All leads of an AGV wheel unit end in panel sockets behind the wheel, and this piece holds them. The origin is where the steering axis meets the top plate's underside; x runs across, y to the rear.

1. Plate: M5 threads at x ±29, y 128, reached only from below.
2. Cords rise into a slot in the plate, 36 mm wide, from y 106.
3. The tyre reaches back to y 102.5 and throws dirt.
4. An encoder, 38 mm across at x 58, y 119, hangs 31 mm down.
5. Socket flanges bear from below at 104 mm down. Panel threads: M28 × 1.5 at (0, 150), for an M24 plug; M16 × 1.5 at (±29, 128) and (±35, 158), for M12 plugs; M10 × 0.75 at (0, 180) and (±24, 180), for M8 plugs. Each has a 0.8 mm deep flat against turning.
6. An M4 stud for a cable clip goes through the same panel at (−44, 123).
7. Sockets and plugs weigh about 0.35 kg; plugs are pulled by hand.
8. 300 a year.

The load is small and the shape is a folded sheet, so I laser cut 3 mm S235, bend it twice and zinc it. No tool has to be made for 300 a year.

The wall stands at y 108, 5.5 mm behind the tyre, and shields the sockets from dirt. At its foot a shelf 100 mm wide and 84 mm deep carries the eight sockets. Each hole has 0.3 mm of play and a flat that stops the socket turning under its nut.

The top 34 mm of the wall narrows to 74 mm and so passes the encoder with 1.9 mm to spare. A window 40 mm wide and 20 mm deep lets the cords up into the plate. It leaves two ears, each 17 mm wide with a 5.5 mm hole.

Two M12 sockets' holes lie straight under the ears' screws, so the driver reaches them before those sockets go in. Bends have a 3 mm inside radius.

The part in FreeCAD (millimetres):

```python
"""Socket bracket. The origin is on the wall's front face, 108 mm behind the steering axis, level with the top plate's underside."""

import math

import FreeCAD as App
import Part
from FreeCAD import Vector

CLEARANCE = {3: 3.4, 4: 4.5, 5: 5.5, 6: 6.6, 8: 9.0, 10: 11.0}
SIDE_TOP = 104
BRACKET_Y, BRACKET_H, BRACKET_FOOT, BRACKET_T, BRACKET_CORNER = 108, SIDE_TOP, 29, 3, 4
SHELF_W = 100
SHELF_L = 84
BRACKET_NECK, BRACKET_WINDOW = (74, 34), (40, 20)  # width, and depth under the top plate: beside the encoder, and for the cords
BRACKET_SCREWS = ((-29, 128), (29, 128))  # the driver reaches them through two sockets' holes
SOCKET_SIZES = {"M24": (28, 34, 3, 18, 18), "M12": (16, 20, 3, 10, 13), "M8": (10, 13, 2, 8, 10)}  # panel thread, flange, its thickness, front, tail
SOCKET_PLAY = 0.3
SOCKET_FLAT = 0.8
SOCKETS = {  # size, coding, contacts, rating, place on the shelf; no two take the same plug
    "Traction": ("M24", "power", 4, "500 V, 50 A", (0, 150)),
    "Steering": ("M12", "T", 4, "60 V, 12 A", BRACKET_SCREWS[0]),
    "Bus": ("M12", "A", 5, "60 V, 4 A", BRACKET_SCREWS[1]),
    "Steering encoder": ("M12", "A", 8, "30 V, 2 A", (-35, 158)),
    "Traction encoder": ("M12", "A", 12, "30 V, 1.5 A", (35, 158)),
    "Left limit": ("M8", "A", 3, "60 V, 3 A", (-24, 180)),
    "Right limit": ("M8", "A", 4, "30 V, 3 A", (24, 180)),
    "Brake": ("M8", "B", 5, "30 V, 3 A", (0, 180))}
STANDOFF_XY = (-44, 123)


def flatted_circle(d, play=0):
    """Section of a socket's barrel, or of its hole: the flat keeps it from turning."""
    r = (d + play) / 2
    y = SOCKET_FLAT - r
    x = math.sqrt(r**2 - y**2)
    arc = Part.Arc(Vector(x, y, 0), Vector(0, r, 0), Vector(-x, y, 0))
    flat = Part.LineSegment(Vector(-x, y, 0), Vector(x, y, 0))
    return Part.Face(Part.Wire([arc.toShape(), flat.toShape()]))


def edges_along(shape, axis):
    """Straight edges parallel to the axis."""
    return [e for e in shape.Edges if isinstance(e.Curve, Part.Line) and abs(e.Curve.Direction.dot(axis)) > 0.9999]


X, Y, Z = Vector(1, 0, 0), Vector(0, 1, 0), Vector(0, 0, 1)
t, low = BRACKET_T, BRACKET_T - BRACKET_H

points = [(BRACKET_FOOT, 0), (0, 0), (0, -BRACKET_H), (SHELF_L, -BRACKET_H), (SHELF_L, low), (t, low), (t, -t), (BRACKET_FOOT, -t)]
section = Part.makePolygon([Vector(-SHELF_W / 2, y, z) for y, z in points + points[:1]])
bracket = Part.Face(section).extrude(Vector(SHELF_W, 0, 0))
bracket = bracket.makeFillet(t, [e for e in edges_along(bracket, X) if abs(e.CenterOfMass.y - t) < 0.01])
bracket = bracket.makeFillet(2 * t, [e for e in edges_along(bracket, X) if abs(e.CenterOfMass.y) < 0.01])

neck_w, neck_h = BRACKET_NECK
window_w, window_h = BRACKET_WINDOW
side_w = (SHELF_W - neck_w) / 2
bracket = bracket.cut([
    Part.makeBox(side_w, BRACKET_FOOT, neck_h, Vector(-SHELF_W / 2, 0, -neck_h)),
    Part.makeBox(side_w, BRACKET_FOOT, neck_h, Vector(neck_w / 2, 0, -neck_h)),
    Part.makeBox(window_w, BRACKET_FOOT, window_h, Vector(-window_w / 2, 0, -window_h))]).removeSplitter()
bracket = bracket.makeFillet(
    BRACKET_CORNER,
    [e for e in edges_along(bracket, Z) if e.CenterOfMass.y > 2 * t]
    + [e for e in edges_along(bracket, Y) if low + t < e.CenterOfMass.z < -2 * t])

holes = [Part.makeCylinder(CLEARANCE[5] / 2, t, Vector(x, y - BRACKET_Y, -t)) for x, y in BRACKET_SCREWS]
for size, *_, (x, y) in SOCKETS.values():
    hole = flatted_circle(SOCKET_SIZES[size][0], SOCKET_PLAY).extrude(Vector(0, 0, t))
    holes.append(hole.translated(Vector(x, y - BRACKET_Y, -BRACKET_H)))
holes.append(Part.makeCylinder(CLEARANCE[4] / 2, t, Vector(STANDOFF_XY[0], STANDOFF_XY[1] - BRACKET_Y, -BRACKET_H)))
bracket = bracket.cut(holes).removeSplitter()

result = bracket
Part.show(result)
```
